Rubber bellows cover two sliding shafts on a robot, and each end of each bellows needs a fixing that seals. Datum: the flat face that your part is screwed to.

That face has four M2.5 threads on a 36 mm circle. The joint is wetted with flange sealant at assembly, and the screws go in with thread locker, which also seals their threads. The shafts are up to 16 mm across and pass through with at least 2 mm to spare all round. The bellows' cuff is 24 mm inside with a 1 mm wall, and starts 3 mm from the face. A crimped band 3 mm wide, 27 mm across when closed, holds it from 3.2 to 6.2 mm. The first fold begins just beyond.

The neighbouring shaft is 50 mm away and has the same fixing. The bellows stretch by 200 mm at each stroke and hold up to 0.05 bar. Water and cleaning agents get at the part. We need 2,400 a year.

A small round part that stands in cleaning water calls for free-cutting stainless, so I turn it from 303 bar, drill it and passivate it.

The neck is 24 mm across, to fit the cuff. Friction under a band is not enough for rubber that is pulled at every stroke, so the neck ends in a bead 25 mm across and 1.6 wide. It sits in the first fold, behind the band, and its outer edge is cut 0.8 mm so that the cuff slides on. The whole part is 10 mm high.

The 20.5 mm bore leaves 2.25 mm round a 16 mm shaft.

The flange is 43 mm across and 2.5 thick. Its underside is plain, as the sealant closes the joint to the face. Two of them side by side leave 7 mm between. The 4.5 mm screw heads on the 36 mm circle clear the closed band by 2.3 mm.

CAD program (FreeCAD, mm):

```python
"""Bellows flange."""

import math
import FreeCAD as App
import Part
from FreeCAD import Vector

CLEAR = {2.5: 2.9, 3: 3.4, 4: 4.5, 5: 5.5, 6: 6.6, 8: 9}  # ISO 273, medium
LEAD_IN = 0.5


def circle_of(count, diameter, first=0):
    """Points evenly spaced on a bolt circle."""
    return [polar(diameter / 2, first + 360 * k / count) for k in range(count)]


def polar(radius, angle):
    return (radius * math.cos(math.radians(angle)), radius * math.sin(math.radians(angle)))


def eased(*points):
    """A turned profile (r, z); a third number cuts that corner by so much."""
    out = []
    for before, here, after in zip(points[-1:] + points[:-1], points, points[1:] + points[:1]):
        for other in (before, after) if len(here) == 3 else ():
            share = here[2] / math.dist(here[:2], other[:2])
            out.append((here[0] + (other[0] - here[0]) * share, here[1] + (other[1] - here[1]) * share))
        out += [here] if len(here) == 2 else []
    return out


FLANGE_D, FLANGE_T, FLANGE_H, FLANGE_BORE, FLANGE_SCREWS = 43, 2.5, 10, 20.5, circle_of(4, 36, 45)
BEAD_D, BEAD_W = 25, 1.6  # it lies in the first fold, behind the band
CUFF_D = 24


def turned(profile):
    points = [Vector(r, 0, z) for r, z in profile]
    section = Part.Face(Part.makePolygon(points + points[:1]))
    return section.revolve(Vector(0, 0, 0), Vector(0, 0, 1), 360)


BELLOWS_FLANGE_PROFILE = eased((FLANGE_BORE / 2, 0, 0.3), (FLANGE_D / 2, 0), (FLANGE_D / 2, FLANGE_T, LEAD_IN), (CUFF_D / 2, FLANGE_T), (CUFF_D / 2, FLANGE_H - BEAD_W),
                               (BEAD_D / 2, FLANGE_H - BEAD_W), (BEAD_D / 2, FLANGE_H, 0.8), (FLANGE_BORE / 2, FLANGE_H, 0.3))

part = turned(BELLOWS_FLANGE_PROFILE)
holes = [Part.makeCylinder(CLEAR[2.5] / 2, FLANGE_T, Vector(x, y, 0)) for x, y in FLANGE_SCREWS]

result = part.cut(holes)
Part.show(result)
```
